- Ties a robot's four frame posts together and carries its neck. 80 N sideways at the head acts 210 mm above it.
- Datum: neck axis, x to the rear.
- Posts: M5 nuts at ±87, ±66.
- Neck housing, on top: 58 diameter, four M4 threads on a 48 circle at 45°, two 4 mm dowels at x = ±24 that stand out 3.
- Its lower bearing ends level with the housing: outer ring 37 across, to be held up from below. A clip under the bearing turns within 32.7.
- Motor bracket, below: M3 screws at x = 36, y = ±36, and dowel holes at 28, -36 and 44, 36. It sets a gear mesh at 36 centres.
- Neck cover, on top: M3 screws at ±60, ±35.
- Angle sensor, below: M3 screws at x = ±33.
- 2,000 a year.

Everything here lies in one plane, so a flat blank is enough: 3 mm steel, 204 × 152 mm, laser cut. The side load gives 80 × 0.21 = 16.8 N·m, which reaches the posts as 16.8 / 0.132 = 127 N on each side.

At 3 mm, steel takes M3 threads directly, so cover, sensor and bracket need no nuts. The posts and the neck housing have their own threads and get clearance holes.

The middle hole does two jobs. At 35 mm it supports the bearing's outer ring by 1 mm all round and still clears the turning clip.

Laser-cut holes are too loose for a gear mesh, so the locating holes are reamed. The housing's dowels drop into a hole and a slot, which forgives their spacing. The bracket's two dowels are pressed into the plate. Zinc plating keeps rust off.

CAD program (OpenSCAD, mm):

```openscad
// Top plate.

$fn = 96;

PLATE = 3;
M4_CLEAR = 4.5;
M5_CLEAR = 5.5;
DOWEL = [4, 10];  // two of them locate each piece that sets a gear mesh or a bearing's line
DOWEL_PRESS = 0.02;  // a dowel's hole is reamed this much under size
SLIP = 0.03;  // play of a shaft, pilot or dowel that is pushed home by hand
DOWEL_TIGHT = DOWEL[0] - DOWEL_PRESS;
SLOT_PLAY = [1.5, 0.1];  // the second pin of each pair stands in a slot, with this play along and across
POST_X = 87;
POST_Y = 76;
POST_W = 30;
POST_SCREW = 10;
FRAME_X = POST_X + POST_W / 2;
COLLAR_SCREWS = [120, 70];
MODULE = 1;
PINION_TEETH = 18;
GEAR_TEETH = 54;
GEAR_CENTRES = MODULE * (PINION_TEETH + GEAR_TEETH) / 2;
PAN_BEARING = [25, 37, 7, 28.8];  // 6805
PAN_PCD = 48;
PAN_BRACKET_SCREWS = 72;
PAN_BRACKET_DOWEL = 8;
PAN_SENSOR_EARS = 66;

function polar(radius, angle) = [radius * cos(angle), radius * sin(angle)];

function corners(length, width) =
    [for (x = [-1, 1], y = [-1, 1]) [x * length / 2, y * width / 2]];

module holes(diameter, points) {
    for (p = points)
        translate(p) circle(d = diameter);
}

module slot_overall(length, width) {
    hull()
        for (side = [-1, 1])
            translate([side * (length - width) / 2, 0]) circle(d = width);
}

// A reamed hole for the first dowel, and for the second a slot that points at it.
module hole_and_slot(dowels, diameter = DOWEL[0]) {
    along = dowels[1] - dowels[0];
    holes(diameter + SLIP, [dowels[0]]);
    translate(dowels[1])
        rotate(atan2(along[1], along[0]))
            slot_overall(diameter + SLOT_PLAY[0], diameter + SLOT_PLAY[1]);
}

POST_SCREWS = corners(2 * POST_X, 2 * (POST_Y - POST_SCREW));
PAN_SCREWS = [for (angle = [45, 135, 225, 315]) polar(PAN_PCD / 2, angle)];
PAN_DOWELS = [for (side = [-1, 1]) [side * PAN_PCD / 2, 0]];
PAN_BRACKET_DOWELS = [for (side = [-1, 1]) [side * PAN_BRACKET_DOWEL, side * PAN_BRACKET_SCREWS / 2]];

linear_extrude(PLATE)
    difference() {
        offset(r = 8) square([2 * FRAME_X - 16, 2 * POST_Y - 16], center = true);
        holes(PAN_BEARING[1] - 2, [[0, 0]]);  // it bears the outer ring, and clears the circlip's lugs
        holes(M5_CLEAR, POST_SCREWS);
        holes(M4_CLEAR, PAN_SCREWS);
        hole_and_slot(PAN_DOWELS);
        holes(3, corners(COLLAR_SCREWS[0], COLLAR_SCREWS[1]));
        holes(3, [for (side = [-1, 1]) [side * PAN_SENSOR_EARS / 2, 0]]);
        translate([GEAR_CENTRES, 0]) {
            holes(3, [for (side = [-1, 1]) [0, side * PAN_BRACKET_SCREWS / 2]]);
            holes(DOWEL_TIGHT, PAN_BRACKET_DOWELS);
        }
    }
```
